Visitors will shake this robot's hand, and the end segment of each finger is what they touch first. It's also where the closing tendon is anchored.

- It turns on a fixed 2 mm pin in a fork whose slot is 10.6 mm wide and 8 mm deep from the pin. The fork's cheeks are rounded and end 7.5 mm beyond the pin.
- Travel: straight to 75 degrees, toward the inner side, with a stop at straight.
- A torsion spring round the pin, 5.6 mm outside and 4.5 mm long, opens the joint. One 12 mm leg presses on this part along the back.
- The tendon, a 0.6 mm braid, arrives 4.5 mm to the inner side of the pin and pulls up to 42 N. It must be threaded and tied in the finished part, and the knot mustn't be felt on the gripping side.
- The finger is 17 mm wide and 15 mm thick, and may reach 26 mm beyond the pin.
- Yearly need: 600.

The knot decides the inside. The line enters through a 1.8 mm hole and ends in a 3 mm well, 17 mm from the pin. The well opens at the back of the finger, so the knot can be tied outside and drawn in. On the gripping side a closed wall stays over it, 1.27 mm at its thinnest, where the tip rounds off. The pull bears on about 7.5 mm of solid nylon between the well and the joint.

At the joint, a 10 mm tongue fits the slot with 0.3 mm at each side. A pocket for the spring splits it into two ears with 2.4 mm eyes, loose on the pin. A heel at the back meets the slot's floor when the finger is straight. The spring's leg lies in a narrow slot.

The tip ends 23 mm from the pin, rounded to 7.4 mm across its thickness and 6 mm at its sides, so there is no hard corner there. The heel's back edge is rounded to 1.5 mm, because it comes out at the back of the joint once the finger bends past about 27 degrees, by up to 1.3 mm. Left square, it would come out from about 21 degrees, by up to 1.9 mm, as a hard corner. Each ear keeps 3.5 mm of flat, enough to stop the joint, and tumbling breaks the heel's two ends. Printing in PA12 powder forms the hidden pocket and cross holes directly; tumbling makes it pleasant to touch.

The model, in FreeCAD:

```python
"""Fingertip."""

import FreeCAD as App
import Part
from FreeCAD import Vector

FINGER_W, FINGER_T, TONGUE, PIN_EYE, TENDON_R = 17, 15, 10, 2.4, 4.5
FINGER_DOT, FINGER_DOT_X = (2.4, 1.5), 4  # two small holes in the inner face of each segment
SPRING_WIRE, SPRING_D, SPRING_L, SPRING_LEG = 0.6, 5, 4.5, 12  # the torsion spring on each finger pin
FINGERTIP = 23
HEEL_R = 1.5  # the heel's back edge comes out of the fork as the finger bends
X, Y, Z = Vector(1, 0, 0), Vector(0, 1, 0), Vector(0, 0, 1)
FAR = 500


def rod(d, at, along, length):
    return Part.makeCylinder(d / 2, length, Vector(*at), along)


def brick(xs=(-FAR, FAR), ys=(-FAR, FAR), zs=(-FAR, 4 * FAR)):
    return Part.makeBox(*(abs(b - a) for a, b in (xs, ys, zs)), Vector(min(xs), min(ys), min(zs)))


KNUCKLE_R = FINGER_T / 2
REACH = KNUCKLE_R + 0.5


def pin_hole(d, length=FINGER_W + 2):
    return rod(d, (-length / 2, 0, 0), X, length)


def leg_slot(way):
    """Takes a spring's leg, which presses on its wall at the finger's back."""
    back = (SPRING_D + SPRING_WIRE) / 2
    return brick((-SPRING_L / 2 - 0.3, SPRING_L / 2 + 0.3), (back - 1, back), (0, way * (SPRING_LEG + 1)))


def tendon_way(z0, z1):
    return rod(1.8, (0, -TENDON_R, z0), Z, z1 - z0)


length = FINGERTIP

part = brick((-FINGER_W / 2, FINGER_W / 2), (-KNUCKLE_R, KNUCKLE_R), (-length, -4.5))
end_edges = [e for e in part.Edges
             if e.CenterOfMass.z < -length + 0.1 and abs(e.CenterOfMass.y) > KNUCKLE_R - 0.1]
part = part.makeFillet(KNUCKLE_R - 0.1, end_edges)
side_edges = [e for e in part.Edges
              if abs(e.CenterOfMass.x) > FINGER_W / 2 - 0.1 and e.CenterOfMass.z < -5]
part = part.makeFillet(6, side_edges)
part = part.cut([pin_hole(2 * REACH), brick(ys=(-FAR, 0), zs=(-REACH, FAR))]).removeSplitter()

tongue = brick((-TONGUE / 2, TONGUE / 2), (0.4 - KNUCKLE_R, KNUCKLE_R - 0.4), (-REACH - 1, 0))
part = part.fuse([pin_hole(FINGER_T, length=TONGUE), tongue]).removeSplitter()

heel = brick((-TONGUE / 2, TONGUE / 2), (0, 5), (0, REACH - 0.1))
heel_edges = [e for e in heel.Edges if e.CenterOfMass.z > REACH - 0.2 and e.CenterOfMass.y > 4.9]
part = part.fuse(heel.makeFillet(HEEL_R, heel_edges)).removeSplitter()  # the heel stops the joint when it is straight

pocket = brick((-SPRING_L / 2 - 0.4, SPRING_L / 2 + 0.4), (-FAR, SPRING_D / 2 + 0.8), (-REACH, FAR))
part = part.cut([pocket, leg_slot(-1)])  # the spring's pocket
part = part.cut(pin_hole(PIN_EYE))
part = part.cut([rod(FINGER_DOT[0], (s * FINGER_DOT_X, FINGER_DOT[1] - KNUCKLE_R, -length / 2), -Y, 2 * FINGER_DOT[1])
                 for s in (1, -1)])
part = part.cut([tendon_way(-17, -REACH + 1), rod(3, (0, -TENDON_R - 1, -17), Y, 15)])  # the well for the tendon's knot

result = part.removeSplitter()
Part.show(result)
```
